Two of these cheeks stand against the sides of a 20 mm square arm tube, one each side, and join a quadcopter's motor and foot to it; 24,000 are needed a year. From the motor's axis along the tube and from the tube's centre upward, M3 cross bolts pass at (±39, 0), the plates above and below the tube offer tabs 10 mm long and 3 mm thick at (±39, ±11.5), and the foot's M3 screws sit at (±8, -27.5). Within 24 mm of the axis the upper plate reaches out over the cheek with its underside at +10, and a screw head under it at the axis comes down to +6; the load is 47.6 N of thrust a motor, shared by two cheeks, and on landing a quarter of a 3.1 kg craft.

Everything this cheek joins lies in one plane, so a flat piece does it: 3 mm phenolic laminate, drilled and routed, 101 mm long and about 50 high.

The tab slots are 10.2 x 3.2 mm. A router can't cut a sharp corner, so each has 1.2 mm reliefs drilled in its corners. Thrust lifts four tabs, 12 N each, against the 4.4 mm of laminate above the slots: 12 × 10.2 / 4 over 3 × 4.4² / 6 is about 3 MPa.

In the middle the top edge drops to +5.5, which clears the screw head by 0.5 mm and lets the upper plate reach out. Below the tube the outline tapers to a keel around the two foot screws. A window in the keel and two slots beside the tube take out mass where no bolt or tab bears.

The model, in CadQuery:

```python
"""Bracket cheek."""

import cadquery as cq

PLATE = 3
M3_HOLE = 3.2
TAB_PLAY, RELIEF_D, RELIEF_IN = 0.2, 1.2, 0.3
TUBE = 20
CHEEK_S, CHEEK_H, CHEEK_CORNER = 50.5, 17.5, 5.5
NOTCH_S, NOTCH_H = (22.5, 29), 5.5
KEEL_S, KEEL_H = (31.5, 12), -32.3
CROSS_BOLT_S, TAB_L, TAB_H = 39, 10, (TUBE + PLATE) / 2
CHEEK_WINDOW = [(-16.5, -12.8), (-7.3, -21.4), (7.3, -21.4), (16.5, -12.8)]
CHEEK_SLOTS = [[(3.6, -1.3), (9, -6.6), (21, -6.6), (24.4, -3.6), (24.4, -1.3)], [(-3.6, -6.6), (-8, -1.3), (-24.4, -1.3), (-24.4, -6.6)]]
FOOT_SCREW_S = 8
FOOT_SCREW_H = -27.5
BOTH = (1, -1)


def rounded(points, radius):
    """A plate with the outline of a polygon, its corners rounded."""
    return cq.Workplane("XY").polyline(points).close().extrude(PLATE).edges("|Z").fillet(radius)


def tab_slots(plate, length, width):
    """Cut the slots for tabs, and the drilled reliefs in their corners."""
    length, width = length + TAB_PLAY, width + TAB_PLAY
    centres = (2 * CROSS_BOLT_S, 2 * TAB_H, 2, 2)
    slots = cq.Workplane("XY").rarray(*centres).rect(length, width).extrude(PLATE)
    reliefs = (
        cq.Workplane("XY")
        .rarray(*centres)
        .rect(length - 2 * RELIEF_IN, width - 2 * RELIEF_IN, forConstruction=True)
        .vertices()
        .circle(RELIEF_D / 2)
        .extrude(PLATE)
    )
    return plate.cut(slots).cut(reliefs)


def bracket_cheek():
    s, h, c = CHEEK_S, CHEEK_H, CHEEK_CORNER
    half = [(KEEL_S[1], KEEL_H), (KEEL_S[0], -h), (s - c, -h), (s, c - h), (s, h - c), (s - c, h), (NOTCH_S[1], h), (NOTCH_S[0], NOTCH_H)]
    cheek = rounded(half + [(-x, y) for x, y in reversed(half)], 2)
    for window in [CHEEK_WINDOW, *CHEEK_SLOTS]:
        cheek = cheek.cut(rounded(window, 1.2))
    cheek = tab_slots(cheek, TAB_L, PLATE)
    screws = [(k * x, y) for x, y in ((CROSS_BOLT_S, 0), (FOOT_SCREW_S, FOOT_SCREW_H)) for k in BOTH]
    return cheek.cut(cq.Workplane("XY").pushPoints(screws).circle(M3_HOLE / 2).extrude(PLATE))


result = bracket_cheek()
```
